Under each side edge of a folding chair's seat runs a rail that carries the seat on two pivots, 170 mm apart and 25 mm below the seat's underside. It works in a 25.4 mm space between an upright and a leg, with 1.7 mm kept free on each side; 7 mm wood screws enter it by 21.3 mm, the rear one from outside and the front one from inside, and each loads it with up to 870 N. The seat, 350 mm deep and 16 mm thick, takes five 4 x 40 screws with 10 mm heads at 60 mm pitch, centred between the pivots, 13 mm deep, and moves about 1.4 mm between the outer two with the seasons. Folded, a cross board lies 289 mm ahead of the rear pivot. With two to a chair, 40,000 are needed a year.

One rail should serve both sides, so I make it symmetrical end to end and run the 5 mm pivot pilots right through its 22 mm thickness. Either screw can then enter from either face.

Pine is enough: the mean pressure under a pivot screw is 870/(7 × 21.3) = 5.8 MPa, though tilt makes it higher at the mouth, which a test must cover.

The rail is 45 mm deep. A 40 mm seat screw with 13 mm in the seat leaves 27 mm under its head, so the counterbores are 18 mm deep. They are 12.5 mm wide and leave 4.75 mm of wood on each side. The three middle holes are 5 mm and hold the seat in place. The outer two are 6.5 mm, which gives their screws 2.5 mm of movement between them.

At 330 mm long, the rail ends 250 mm ahead of the rear pivot, 39 mm short of the cross board. It is routed flat, then drilled on edge in a jig.

CAD program (FreeCAD, mm):

```python
"""Seat rail, drawn lying on its side: +Y is up, toward the seat; the origin is midway between the pivots, at half thickness."""

import FreeCAD as App
import Part
from FreeCAD import Vector

BAR_W, BAR_T, EASE = 45, 22, 2  # uprights, inner legs and seat rails; radius of their edges
RAIL_L, RAIL_CLIP = 330, 10
PIVOT_SPAN = 170  # front to rear pivot, centred on the rail
PIVOT_DROP = 25  # below the seat's underside
PILOT = 5
SEAT_SCREW_PITCH = 60
CLOSE_HOLE, WIDE_HOLE = 5, 6.5  # for the seat screws; the wide outer two let the seat swell
SEAT_HOLES = {n * SEAT_SCREW_PITCH: WIDE_HOLE if abs(n) == 2 else CLOSE_HOLE for n in range(-2, 3)}
COUNTERBORE, COUNTERBORE_DEPTH = 12.5, 18


def rims(part):
    """The edges round a flat piece's two faces."""
    return [e for e in part.Edges if abs(e.Vertexes[0].Z - e.Vertexes[-1].Z) < 1e-6]


end = RAIL_L / 2
top = PIVOT_DROP
bottom = PIVOT_DROP - BAR_W
z = -BAR_T / 2
outline = Part.makePolygon([
    Vector(-end + RAIL_CLIP, bottom, z),
    Vector(end - RAIL_CLIP, bottom, z),
    Vector(end, bottom + RAIL_CLIP, z),
    Vector(end, top, z),
    Vector(-end, top, z),
    Vector(-end, bottom + RAIL_CLIP, z),
    Vector(-end + RAIL_CLIP, bottom, z),
])
rail = Part.Face(outline).extrude(Vector(0, 0, BAR_T))
rail = rail.makeFillet(EASE, rims(rail))

for x in (-PIVOT_SPAN / 2, PIVOT_SPAN / 2):
    rail = rail.cut(Part.makeCylinder(PILOT / 2, BAR_T, Vector(x, 0, z)))

up = Vector(0, 1, 0)
for x, d in SEAT_HOLES.items():
    start = Vector(x, bottom, 0)
    rail = rail.cut(Part.makeCylinder(COUNTERBORE / 2, COUNTERBORE_DEPTH, start, up))
    rail = rail.cut(Part.makeCylinder(d / 2, BAR_W, start, up))

result = rail
Part.show(result)
```
